A solar panel lies on foam in a toy's tray, and a rim in two halves is to hold it down; design the left half, 100,000 a year. Measure from the tray's centre plane, its tilt axis and its underside. The tray's side is at 26 mm. The panel's top is 5.3 mm up, its side edge at 23.6 mm, its rear edge 3.6 mm behind the axis and its front edge 54.6 mm ahead. A 0.5 mm bevel runs round its top. Behind the panel the tray has sockets for 3.6 mm pegs, 6.5 and 20 mm from the centre and, in that order, 8.8 and 8.4 mm behind the axis. Between them a 3 mm coil terminal, 13.7 mm out and 6.9 mm high, must stay open to the rear. Pivots and lugs on the tray's side, from 13 mm ahead of the axis to 9 mm behind it, rise to 3.3 mm. Near the front, the tray's lower edge is free only from 45.5 to 52.5 mm ahead of the axis, between a fin and the front bar. Shade the cell as little as possible; no screws.

Shade costs power, so the rim laps the panel by only 1.0 mm at the side and 0.5 mm at the rear, and leaves the front edge open. It lies 0.05 mm above the panel, which the foam carries. The rear lap covers only the panel's bevel, so the sides hold the panel down.

The rim's height shades the cell too, so its side rises only to 7.4 mm, which leaves 2 mm of plastic over the panel. The inner edge is 1 mm thick and slopes back at 45°, so light that falls at 45° from the side leaves a shadow 1.1 mm wide beyond the lap, 2% of the open width. A square edge would leave 2.1 mm. A side 11.3 mm high, 6 mm above the panel, would leave 3.7 mm, or 8%, even if it sloped back to 24.9 mm from the centre at its top.

Two pegs, 4.35 mm long, press into the tray behind the panel. At the front, where there is no room for a peg, a hook 3 mm wide catches under the tray's edge by 0.45 mm. The child hooks or presses it down, and no screw is needed.

A skirt about 1.5 mm thick covers the tray's side. Over the pivots and lugs its lower edge rises to 4 mm, which clears them by 0.7 mm. A slot between the pegs leaves the coil free for its plug.

I mould it in ABS, which lets the skirt spring outward as the hook passes. An opening above the hook lets the mould's steel reach its upper face, so the undercut needs no slide.

The part in CadQuery (millimetres):

```python
"""Frame left."""

import math
import cadquery as cq

DRAFT, SHUT_OFF = 0.6, 3  # on the plastic, and on a window's sides where steel shuts on steel
PIN = 3.6
TRAY_HALF = 26
TRAY_REAR = 13.3
TRAY_FLOOR = 2.3
PANEL_REAR = 3.6
PANEL_T = 2
PAD_T = 1
PANEL_Z = TRAY_FLOOR + PAD_T
FRAME_Z = PANEL_Z + PANEL_T + 0.05
FRAME_HALF, FRAME_INNER, FRAME_SPLIT = 27.7, 22.5, 1.5
FRAME_BELOW = [(-58, 1.5), (-52.6, -1.7), (-34.7, -1.7), (-27, 4), (7, 4), (8.6, FRAME_Z), (14, FRAME_Z)]
FRAME_ABOVE = [(14, 8.3), (6.4, 8.4), (2, 7.4), (-55, 7.4), (-56.3, 6.4), (-58, 2.7)]  # low beside the cell, to shade it less
FRAME_PEGS = [(6.5, 8.8), (20, 8.4)]
HOOK_Y, HOOK_W, FLANGE_FRONT = -48.5, 3, -56.2
SPRING_X = 13.7
SPRING_Y = 8.8

inner, low = TRAY_HALF + 0.15, FRAME_BELOW[1][1]


def rect(x0, x1, y0, y1, z):
    """A rectangular wire at level z."""
    return cq.Wire.makePolygon([(x0, y0, z), (x1, y0, z), (x1, y1, z), (x0, y1, z)], close=True)


def lean(length):
    return abs(length) * math.tan(math.radians(DRAFT))


def shut_off(length):
    return abs(length) * math.tan(math.radians(SHUT_OFF))


def frame_outline(z):
    """The frame seen from above, narrowing by the draft from its low edge up."""
    i = lean(z - low)
    rear, panel = TRAY_REAR + 0.3, PANEL_REAR - 0.6
    turn = math.atan2(FRAME_HALF - 25.8, rear - 6.8)  # of the slanted side at the rear
    return (
        cq.Workplane("XY", origin=(0, 0, z))
        .moveTo(FRAME_INNER + i, -57 + i)
        .lineTo(FRAME_HALF - i, -57 + i)
        .lineTo(FRAME_HALF - i, 6.8 - i * math.tan(turn / 2))
        .lineTo(25.8 - i * math.tan((math.pi / 2 - turn) / 2), rear - i)
        .lineTo(FRAME_SPLIT + i, rear - i)
        .lineTo(FRAME_SPLIT + i, panel + i)
        .lineTo(FRAME_INNER - 1.5, panel + i)
        .tangentArcPoint((FRAME_INNER + i, panel - 1.5), relative=False)
        .close()
        .val()
    )


def hook_window():
    """The opening over the hook. Under the flange, its three free sides lean as a shut-off."""
    tip, top, sections = -0.1, 12, []
    for z in (tip, FRAME_Z, top):
        free = shut_off(min(z, FRAME_Z) - tip) + lean(max(z - FRAME_Z, 0))
        half = HOOK_W / 2 + 0.05 + free
        sections.append(rect(TRAY_HALF - 0.75 - free, TRAY_HALF + 0.27 + lean(z - tip), HOOK_Y - half, HOOK_Y + half, z))
    return cq.Solid.makeLoft(sections, True)


def flange_front(z):
    """The flange's front end, which leans as a shut-off down the inside of the skirt."""
    return FLANGE_FRONT + math.copysign(shut_off(z - FRAME_Z), z - FRAME_Z)


frame = cq.Workplane(obj=cq.Solid.makeLoft([frame_outline(low), frame_outline(12)], True))
frame = frame.intersect(cq.Workplane("YZ").polyline(FRAME_BELOW + FRAME_ABOVE).close().extrude(30))

# Room for the tray, under the flange and in front of it
frame = frame.cut(
    cq.Workplane("XY", origin=((inner - 5) / 2, (16 - 60) / 2, low - 0.1))
    .rect(inner + 5 + 0.1, 76 + 0.1)
    .extrude(FRAME_Z - low + 0.1, taper=DRAFT)
)
frame = frame.cut(
    cq.Workplane(
        obj=cq.Solid.makeLoft([rect(0, inner + 0.2 - lean(8 - z), -60, flange_front(z), z) for z in (low, 8)], True)
    )
)

# The inner edge slopes at 45 degrees, to let in light from the side
frame = frame.cut(
    cq.Workplane("XZ", origin=(0, PANEL_REAR - 2, 0))
    .polyline([(FRAME_INNER - 1, 5.3), (FRAME_INNER + 2, 8.3), (FRAME_INNER - 1, 8.3)])
    .close()
    .extrude(60 + PANEL_REAR - 2)
)
frame = frame.cut(
    cq.Workplane("XZ", origin=(0, 20, 0))
    .polyline([(FRAME_HALF + 0.5, 6.2), (FRAME_HALF - 2, 8.7), (FRAME_HALF + 0.5, 8.7)])
    .close()
    .extrude(80)
)
frame = frame.cut(
    cq.Workplane("YZ")
    .polyline([(PANEL_REAR - 1.1, 6), (PANEL_REAR + 1.6, 9), (PANEL_REAR - 1.1, 9)])
    .close()
    .extrude(FRAME_INNER - 1)
)

# Notch for the spring
frame = frame.cut(
    cq.Workplane("XY", origin=(SPRING_X, (SPRING_Y - 1.7 + 16) / 2, 9))
    .placeSketch(cq.Sketch().rect(4, 16 - SPRING_Y + 1.7).vertices().fillet(0.8))
    .extrude(FRAME_Z - 0.1 - 9, taper=DRAFT)
)

# Pegs
bevel = 0.35
r = PIN / 2 - lean(FRAME_Z - 1)
peg = (
    cq.Workplane("XZ")
    .polyline([(0, FRAME_Z), (PIN / 2, FRAME_Z), (r + lean(bevel), 1 + bevel), (r - bevel, 1), (0, 1)])
    .close()
    .revolve(360, (0, 0, 0), (0, 1, 0))
)
for x, y in FRAME_PEGS:
    frame = frame.union(peg.translate((x, y, 0)))

# Hook
frame = frame.union(
    cq.Workplane("XZ", origin=(0, HOOK_Y + HOOK_W / 2, 0))
    .polyline([(inner + 0.3, -0.1), (TRAY_HALF - 0.45, -0.1), (TRAY_HALF - 0.45, -0.5), (inner + 0.1, low), (inner + 0.3, low)])
    .close()
    .extrude(HOOK_W)
)
frame = frame.cut(cq.Workplane(obj=hook_window()))

result = frame
```
